Long, thin springs buckle unless something runs inside them. In a curtain robot this piece does so for one of four springs, and ends the stroke of the part that compresses it. Heights z are in mm from the robot's base, on the spring's axis.
- Spring: 7.8 outside, 6.5 inside. It pushes the guide up against a fixed shelf at z 90.4, with 7 to 17 N.
- Crossbar under the spring: z 18.5 to 22 at rest. It rises by 46 and must be stopped there.
- Hole in the crossbar: 3.5 round, with a slot 2.3 wide that reaches at least 3.2 to either side of its centre.
- Before fitting, the guide must hold spring and crossbar together as one unit, without tools.
- Below the crossbar, a notch open to one side can keep the guide from turning. It is 2.1 wide from 3.1 to 1.7 short of the spring's axis, and 3.4 wide from there to its open side.
- It slides dry for years. 240,000 a year.

One moulding does three jobs: it guides the spring, ends the stroke and holds the unit together.

The rod is 3.2 mm in diameter, to pass the crossbar's 3.5 mm hole. Its foot is a blade, 6 × 2 mm, which drops through the slot. After a quarter turn it hooks under the bar at z 18.4, and the spring keeps it there. The notch in the module then stops it turning back.

At the top a round head, 7.8 mm across and 1.4 thick, takes the spring's end and rests on the shelf. Under it a second blade, also 6 × 2, runs down to z 68.1. It fits inside the spring with 0.25 mm at each edge. The crossbar's top reaches it after 46.1 mm, so the stop costs no extra piece.

Acetal slides dry on both spring and crossbar. Both blades lie in one plane, so the mould splits along the axis and needs no side cores.

CAD program (build123d, mm):

```python
"""Spring guide. It goes down through its spring and the crossbar, and a quarter turn hooks its foot under: crossbar and spring are then one unit.
The blade under its head ends the stroke."""

from build123d import *

DRAFT = 1
SEAM = 0.1
LEAD = 0.4
STROKE = 46
BAR_Z = (18.5, 22)
SHELF_Z = 90.4
SPRING_D = 7.8
ROD_D, ROD_HEAD, ROD_BLADE, ROD_FOOT = 3.2, 1.4, (6, 2), 1.6  # the guide in each spring
STOP_Z = BAR_Z[1] + STROKE + SEAM
KEEP = Mode.INTERSECT
SKETCH_PLANES = {"x": (Plane.YZ, 1), "y": (Plane.XZ, -1), "z": (Plane.XY, 1)}


def span(size, middle=0):
    return middle - size / 2, middle + size / 2


def oblong(across, high, radius=0):
    with BuildSketch() as sketch, Locations((sum(across) / 2, sum(high) / 2)):
        size = abs(across[1] - across[0]), abs(high[1] - high[0])
        if radius:
            RectangleRounded(*size, radius)
        else:
            Rectangle(*size)
    return sketch.sketch


def outline(*corners):
    """A polygon; a corner's third number is its radius."""
    with BuildSketch() as sketch:
        with BuildLine():
            Polyline([corner[:2] for corner in corners], close=True)
        make_face()
        for u, v, radius in (corner for corner in corners if len(corner) == 3):
            fillet(sketch.vertices().sort_by_distance((u, v, 0))[0], radius)
    return sketch.sketch


def pad(sketch, axis, start, end, draft=DRAFT, mode=Mode.ADD):
    """Extrudes a sketch along an axis. It has its size at start, and narrows by the draft toward end."""
    plane, way = SKETCH_PLANES[axis]
    rise = way * (end - start)
    for face in sketch.faces():
        prism = Solid.extrude(face, (0, 0, rise))
        if draft:
            walls = [wall for wall in prism.faces() if abs(wall.normal_at().Z) < 0.5]
            prism = prism.draft(walls, Plane((0, 0, 0), z_dir=(0, 0, rise)), draft)
        add(plane.offset(way * start).location * prism, mode=mode)


def box(x, y, z, mode=Mode.ADD):
    pad(oblong(x, y), "z", *z, draft=0, mode=mode)


def turned(*corners, mode=Mode.ADD):
    """Revolves a half section (radius, z) about z."""
    revolve(Plane.XZ * outline(*corners), Axis.Z, mode=mode)


(length, width), head_z, foot_z = ROD_BLADE, SHELF_Z - ROD_HEAD, BAR_Z[0] - SEAM
rod, blade, sole = ROD_D / 2, length / 2, foot_z - ROD_FOOT
with BuildPart() as guide:
    for low, high, lead in ((sole, foot_z, 2 * LEAD), (STOP_Z, head_z, LEAD)):
        turned((0, low), (blade - lead, low), (blade, low + lead), (blade, high), (0, high))
    box(span(2 * length), span(width), (0, SHELF_Z), KEEP)
    turned((0, sole), (rod - LEAD, sole), (rod, sole + LEAD), (rod, head_z), (SPRING_D / 2, head_z), (SPRING_D / 2, SHELF_Z - LEAD), (SPRING_D / 2 - LEAD, SHELF_Z), (0, SHELF_Z))

result = guide.part
```
